This bracket links a gimbal's pitch motor to the tray that carries the camera. Measure from the pitch axis at the face of the motor's bell, y up, z away from the motor.

The bell offers a 4.95 mm spigot and four M2 threads on a 12 mm circle, on the x and y axes. The tray is 24 mm wide and 4 mm thick, with its top at y = -20 and its end at z = 2. It has M2 threads in that end at x = ±7, y = -22, and must sit square without adjustment.

A 2 mm stop pin belongs at (9.5, -16.5). It points back past the bell and takes 2 N.

At 3 g, camera and tray weigh 2.6 N, centred 50 mm out from the bell's face. Every gram here burdens the motor. We need 120 a year.

It is a 3 mm plate of aluminium 6061-T6, milled in two set-ups: 24 mm wide like the tray, round at the top and 36 mm high.

A rebate 1 mm deep crosses the lower end. The tray's top edge bears against its step, which sets it square, so the two screws only clamp. The 2.2 mm screw holes fit closely, and a 5 mm bore centres the plate on the bell's spigot.

A 15 x 7 mm window removes mass between motor and tray. The two strips beside it, less the pin's hole, offer about 10 mm³; 2.6 x 50 = 130 N mm gives 13 MPa.

The stop pin falls in one of these strips, with only about 1 mm of metal toward the window. A press fit would bulge that wall, so the hole is reamed to 2.03 mm and the pin set with retaining compound.

CAD program (OpenSCAD, mm):

```openscad
// Upright. Flat on xy with the pitch axis at the origin, y up; the motor's bell lies against z = 0.

$fn = 96;
eps = 0.01;

M2_CLOSE = 2.2;
BOND_PLAY = 0.03;
AXIS_Z = 59;
PITCH_RANGE = [-30, 95];
PITCH_PIN = [2, 12];
PITCH_PIN_R = 19;
GM_BELL_PCD = 12;
GM_BELL_HOLES = [for (p = [[1, 0], [0, 1], [-1, 0], [0, -1]]) p * GM_BELL_PCD / 2];
PILOT_BORE = 5;  // takes the spigot of a gimbal motor's bell
PILOT_LEAD = 0.3;
NECK_HALF = 7;
GROOVE = 1;
UPRIGHT_T = 3;
UPRIGHT_WINDOW = [15, 7];
UPRIGHT_WINDOW_Z = -14;
TRAY_W = 24;
TRAY_T = 4;
TRAY_Z = 39;
TRAY_SCREW_PITCH = 14;
MILL_R = 2;  // inside corners

TRAY_DROP = AXIS_Z - TRAY_Z + TRAY_T / 2;  // pitch axis to the tray's middle
UPRIGHT_HOLES = concat(GM_BELL_HOLES, [for (x = [-1, 1]) [x * TRAY_SCREW_PITCH / 2, -TRAY_DROP]]);

// The angle between an arm and a stop pin that touches its flank.
function pin_gap(half, pin, radius) = asin((half + pin[0] / 2) / radius);

PITCH_PIN_ANGLE = -pin_gap(NECK_HALF, PITCH_PIN, PITCH_PIN_R) - PITCH_RANGE[1];

module upright_sketch() {
    difference() {
        union() {
            circle(TRAY_W / 2);
            translate([-TRAY_W / 2, -TRAY_DROP - TRAY_T / 2])
                square([TRAY_W, TRAY_DROP + TRAY_T / 2]);
        }
        translate([0, UPRIGHT_WINDOW_Z])
            offset(r = MILL_R)
                square(UPRIGHT_WINDOW - 2 * [MILL_R, MILL_R], center = true);
    }
}

module hole(r) {
    translate([0, 0, -eps])
        cylinder(r = r, h = UPRIGHT_T + 2 * eps);
}

module upright() {
    difference() {
        linear_extrude(UPRIGHT_T)
            upright_sketch();

        // rebate for the tray
        translate([-TRAY_W, TRAY_T / 2 - TRAY_DROP - 2 * TRAY_T, UPRIGHT_T - GROOVE])
            cube([2 * TRAY_W, 2 * TRAY_T, GROOVE + eps]);

        // pilot bore, with its lead on the bell's side
        hole(PILOT_BORE / 2);
        translate([0, 0, -eps])
            cylinder(r1 = PILOT_BORE / 2 + PILOT_LEAD + eps,
                     r2 = PILOT_BORE / 2 - eps,
                     h = PILOT_LEAD + 2 * eps);

        for (p = UPRIGHT_HOLES)
            translate(p)
                hole(M2_CLOSE / 2);

        // pitch stop pin
        rotate(180 - PITCH_PIN_ANGLE)
            translate([PITCH_PIN_R, 0])
                hole((PITCH_PIN[0] + BOND_PLAY) / 2);
    }
}

upright();
```
